Please design the tool face of a small robot arm. Tools come from several makers, so the face follows ISO 9409-1-50-4-M6: 63 mm across, a 31.5 mm recess, four M6 on a 50 mm circle at 45°, and a 6 mm dowel on that circle, here at 90°.

Behind it is the last joint. Datum: that joint's shoulder, 72 mm across. From it stands a spigot 65.95 mm across and 9 long, with six M3 threads round it at ±30, ±90 and ±150°, 4.75 mm out. A 2 mm signal pair comes out of the spigot's middle and ends at a panel socket with an M8 thread, 9 mm long. The socket must face sideways at 0°, and needs room behind it to bend the wires.

The face may lie up to 45 mm from the shoulder; shorter is better for the wrist. Load: 5 kg with its centre 60 mm ahead of the face, and 34 N m of twist when the brake slips. 50 a year.

The face is standard and the back is a plain socket; between them the part needs a wiring room. All of it is round, so it is turned from aluminium bar, with the hole pattern made on the mill.

The socket is 66 mm across and 9.5 deep, which lets the shoulder seat. Its 5 mm wall takes six countersunk M3 screws from the side, each loaded with 34/0.033/6 = 172 N. Next comes a room 56 mm across and 11.5 long. The M8 thread enters it through a 10 mm wall, so a 9 mm socket is fully held and its wires turn inside.

From the room to the face there are 16 mm of metal. The M6 threads go 12 deep and stay blind, so no screw reaches the wires. The recess is 6 mm deep, with a 24 mm hole behind it. Socket, room and face add up to 37 mm.

CAD program (build123d, mm):

```python
"""Tool flange. The origin is the middle of the tool face, and z points out toward the tool; the joint's shoulder lies at z = -37."""

import math
from types import SimpleNamespace as Sizes
from build123d import *

TOOL_FLANGE_L, ISO_D, ISO_PCD, ISO_RECESS = 37, 63, 50, 31.5  # ISO 9409-1-50-4-M6
STAR_T = 2
BEARING_W = 7
PRELOAD_H = 1.5
LINING_T = 1
JOINT_RING_T = 4
READ_HEAD = (4, 7)  # across and along its ring
LARGE = Sizes(
    name="Large", od=122, wall=4.5, blend=6, branch=116, reach=72, drop=64, mouth=-60, rim=48, top=73, cap_r=11, cap_t=2.5,
    socket=104, socket_l=12, radial=(4, 16), radial_at=(30, 62, 90, 118, 150), collar=112,
    seat=-45, flange=115, flange_t=9, pcd=102, screws=12, m=4, case=90, case_l=27.5, out_d=76, out_l=21, out_pcd=57,
    in_d=42, in_pcd=35.5, in_screw=(3, 55), hollow=29,
    stator=85, stack=23, coil=5.5, coil_rim=2.2, gap_d=63, rotor_bore=51, shoulder=12,
    web=19.5, sleeve=96, bearing=(45, 58, 7), preload=(57.6, 52, 0.5, PRELOAD_H), post_r=41, post=(3, 15, 12),
    star=(27, 29.5), pilot=43, clutch=(51.6, 43.5, 0.7, 2.4), motor_ring=54, ring_bore=29, solenoid=(20, 11, 10), solenoid_r=40, lead_r=38, lead_d=8,
    board=102, board_hole=30, tube=(22, 16, 19), tube_bearing=(20, 27, 4), cable=6, loop=18, branch_plug=(31, -15), tube_plug=(29, 17))
SMALL = Sizes(
    name="Small", od=79, wall=3.5, blend=5, branch=76, reach=49.5, drop=45, mouth=-42, rim=32, top=56, cap_r=12, cap_t=2,
    socket=66, socket_l=9.5, radial=(3, 10), radial_at=(30, 90, 150), collar=72,
    seat=-27.5, flange=74, flange_t=7, pcd=64, screws=8, m=3, case=54, case_l=18, out_d=45, out_l=19, out_pcd=34,
    in_d=27, in_pcd=19.5, in_screw=(2.5, 40), hollow=14,
    stator=50, stack=8, coil=4, coil_rim=1.6, gap_d=35, rotor_bore=26, shoulder=8,
    web=13.5, sleeve=61, bearing=(25, 37, 7), preload=(36.6, 31.5, 0.4, PRELOAD_H), post_r=25, post=(2.5, 14, 9),
    star=(16, 17.6), pilot=24.4, clutch=(29.6, 24.7, 0.4, 1.5), motor_ring=35, ring_bore=15, solenoid=(16, 11, 10), solenoid_r=24.5, lead_r=24, lead_d=5,
    board=68, board_hole=15, tube=(12, 7, 9), tube_bearing=(10, 15, 4), cable=3, loop=11.5, branch_plug=(20.5, -10.5), tube_plug=(20.5, 10.5))
for size in (LARGE, SMALL):
    size.out_z = size.seat - size.out_l  # the reducer's output face
    size.in_z = size.seat + size.case_l + 6  # its input end
    size.spigot_end = -size.drop - size.socket_l + 0.5
    size.web_top = size.web + BEARING_W + PRELOAD_H + 1.5
    size.shaft_top = size.web_top + 1.5
    size.star_z = size.shaft_top + 1.5 + LINING_T
    size.hub_top = size.star_z + STAR_T + size.clutch[3]
    size.board_z = size.web_top + size.post[1]
    size.head_r = (size.motor_ring - READ_HEAD[0]) / 2
    size.tube_top = size.board_z + 4 + JOINT_RING_T
    size.ring_top = size.seat + 3 * size.m  # top of the ring that carries the reducer
CLEAR = {2: 2.4, 2.5: 2.9, 3: 3.4, 4: 4.5, 5: 5.5, 6: 6.6, 8: 9}
SEAT = 0.02
FLIP = Rot(180, 0, 0)


def polar(r, angle):
    return r * math.cos(math.radians(angle)), r * math.sin(math.radians(angle))


def facing(point, way):
    """A place whose +z points along way: the mouth of a hole, the seat of a screw."""
    return Plane(origin=point, z_dir=way).location


def circle_of(pcd, count, z=0, start=0, down=False):
    return [Pos(*polar(pcd / 2, start + k * 360 / count), z) * (FLIP if down else Pos()) for k in range(count)]


def radial(s, d, z):
    """The places of the screws round a joint's socket, each with its z pointing outward."""
    return [Rot(0, 0, side * angle) * Pos(d / 2, 0, z) * Rot(0, 90, 0) for side in (-1, 1) for angle in s.radial_at]


def turned(*profile, mode=Mode.ADD):
    """Revolves a half section about z. A corner is (diameter, z), or (diameter, z, chamfer)."""
    corners, points = [Vector(c[0] / 2, c[1]) for c in profile], []
    for k, corner in enumerate(corners):
        if len(profile[k]) > 2:
            points += [corner + (corners[n % len(corners)] - corner).normalized() * profile[k][2] for n in (k - 1, k + 1)]
        else:
            points.append(corner)
    with BuildSketch(Plane.XZ) as half:
        Polygon(*[(p.X, p.Y) for p in points], align=None)
    revolve(half.sketch, Axis.Z, mode=mode)


def holes(places, d, depth):
    with Locations(*places):
        Hole(d / 2, depth)


def countersinks(places, m, depth):
    """For ISO 10642 heads."""
    with Locations(*places):
        CounterSinkHole(CLEAR[m] / 2, 1.12 * m, depth, 90)


ISO_SCREWS = circle_of(ISO_PCD, 4, 0, 45)
ISO_DOWEL = Pos(0, ISO_PCD / 2, 0)
TOOL_SOCKET = facing((SMALL.branch / 2, 0, 16 - TOOL_FLANGE_L), (1, 0, 0))

s, back = SMALL, -TOOL_FLANGE_L
with BuildPart() as flange:
    turned((s.socket, back, 0.4), (s.branch, back), (s.branch, back + 23), (ISO_D, back + 29), (ISO_D, 0, 0.5), (ISO_RECESS, 0, 0.4), (ISO_RECESS, -6), (24, -6), (24, back + 21),
           (56, back + 21), (56, back + s.socket_l), (s.socket, back + s.socket_l))
    holes(ISO_SCREWS, 6, 12)
    holes([ISO_DOWEL], 6 - SEAT, 8)
    holes([TOOL_SOCKET], 8, 11)
    countersinks(radial(s, s.branch, back + s.socket_l / 2), s.radial[0], (s.branch - s.socket) / 2 + 1)

result = flange.part
```
